This block holds the screw bearings of a rod actuator and joins its motor mount to its tube; the screw pushes and pulls with up to 1,570 N, and 300 blocks are needed a year. With z = 0 at the mount's face on the screw's axis, the mount's 28 mm spigot enters 4 mm, followed by a 0.5 mm shim and two bearings of 12 × 28 × 8 mm, and the mount has M4 threads at x = ±23.5, y = ±9 mm; the 58 mm square tube starts at z = 24 mm, must be centred by its bore (50 mm round with flats 42 mm apart, at x = ±21 mm, and their corners rounded to 4 mm), and is drawn on by M5 tie rods at x and y = ±24 mm. The block also rests on a frame member whose top lies at y = 9 mm, with an M8 nut at x = 55 mm, z = 12 mm, and whose side lies at x = 35 mm, the edge between them rounded to 4 mm; the actuator has two more such rests, and the floor is 34 mm from the axis.

The bearings set the depth. Spigot, shim and two bearings need 20.5 mm, so I bore 28 mm to that depth and leave a shoulder with a 23 mm opening for the screw. A pull presses the outer ring on that shoulder: 1,570 N on the 200 mm² between the two diameters is 8 MPa. A push goes into the mount.

I mill the block from 6061, 60 mm square, which clears the member by 5 mm and the floor by 4 mm. A 3 mm spigot, 0.1 mm smaller than the tube's bore and with the same flats, centres the tube. The shoulder reaches into it and so gets 6.5 mm of metal. The M4 heads sink below the tube's seat, and the tie rods have 14 mm of thread.

One ear, 9 mm thick, lies on the member with a countersunk M8 screw. With a third of the thrust, 520 N at 25 mm from the block's side, it bends at about 15 MPa.

The part in OpenSCAD (millimetres):

```openscad
// Bearing block.

$fn = 96;
eps = 0.01;

EAR_X = 55;
LEAD_IN = 0.5;
FLANGE = 60;
MOUNT_NECK = 23;
MOUNT_SPIGOT = 4;
MOUNT_SCREW = [23.5, 9];
THRUST_OD = 28;
THRUST_B = 8;
BLOCK_L = 24;
SPIGOT = 3;
THRUST_SHIM = 0.5;  // picked at assembly so that the motor mount nips the outer rings
EAR_FROM = 9;
EAR_T = 9;
EAR_END = 67;
TUBE_BORE = 50;
TUBE_FLATS = 42;
BORE_CORNER = 4;
TIE = 24;
SPIGOT_PLAY = 0.1;
PITCH_M5 = 0.8;
CLEAR_M4 = 4.5;
CLEAR_M8 = 9;
SINK = 2.24;  // head of an ISO 10642 screw over its thread

FLANGE_CORNER = 4;
EAR_FILLET = 6.5;

// A hole down from its mouth at the origin.
module hole(d, depth, blind = false, sink = 0, cbore = [0, 0]) {
    translate([0, 0, -depth - (blind ? 0 : eps)])
        cylinder(d = d, h = depth + (blind ? eps : 2 * eps));
    if (sink > 0) {
        h = (sink - d) / 2;
        translate([0, 0, -h])
            cylinder(r1 = d / 2, r2 = sink / 2 + eps, h = h + eps);
    }
    if (cbore[0] > 0)
        translate([0, 0, -cbore[1]])
            cylinder(d = cbore[0], h = cbore[1] + eps);
}

module tapped(size, pitch, depth) {
    hole(size, depth, blind = true);
    hole(size - pitch, depth + 3 * pitch, blind = true);
}

module four(x, y) {
    for (j = [-1, 1], i = [-1, 1])
        translate([i * x, j * y]) children();
}

// The tube's bore, round with two flats; play makes the section that much smaller, for the spigot.
module bore_section(play = 0) {
    offset(r = BORE_CORNER) offset(delta = -BORE_CORNER)
        intersection() {
            circle(d = TUBE_BORE - play);
            square([TUBE_FLATS - play, TUBE_BORE + 1], center = true);
        }
}

module eared_square() {
    offset(r = -EAR_FILLET) offset(delta = EAR_FILLET)
        union() {
            offset(r = FLANGE_CORNER)
                square(FLANGE - 2 * FLANGE_CORNER, center = true);
            translate([0, EAR_FROM])
                square([EAR_END, EAR_T]);
        }
}

module bearing_block() {
    difference() {
        union() {
            linear_extrude(BLOCK_L) eared_square();
            linear_extrude(BLOCK_L + SPIGOT) bore_section(SPIGOT_PLAY);
        }

        rotate([180, 0, 0]) {
            hole(THRUST_OD, MOUNT_SPIGOT + THRUST_SHIM + 2 * THRUST_B,
                 blind = true, sink = THRUST_OD + 2 * LEAD_IN);
            hole(MOUNT_NECK, BLOCK_L + SPIGOT);
        }

        translate([0, 0, BLOCK_L + SPIGOT])
            four(MOUNT_SCREW[0], MOUNT_SCREW[1])
                hole(CLEAR_M4, BLOCK_L + SPIGOT, cbore = [8, SPIGOT + 7]);

        translate([0, 0, BLOCK_L])
            four(TIE, TIE)
                tapped(5, PITCH_M5, 14);

        translate([EAR_X, EAR_FROM + EAR_T, BLOCK_L / 2])
            rotate([-90, 0, 0])
                hole(CLEAR_M8, EAR_T, sink = SINK * 8);
    }
}

bearing_block();
```
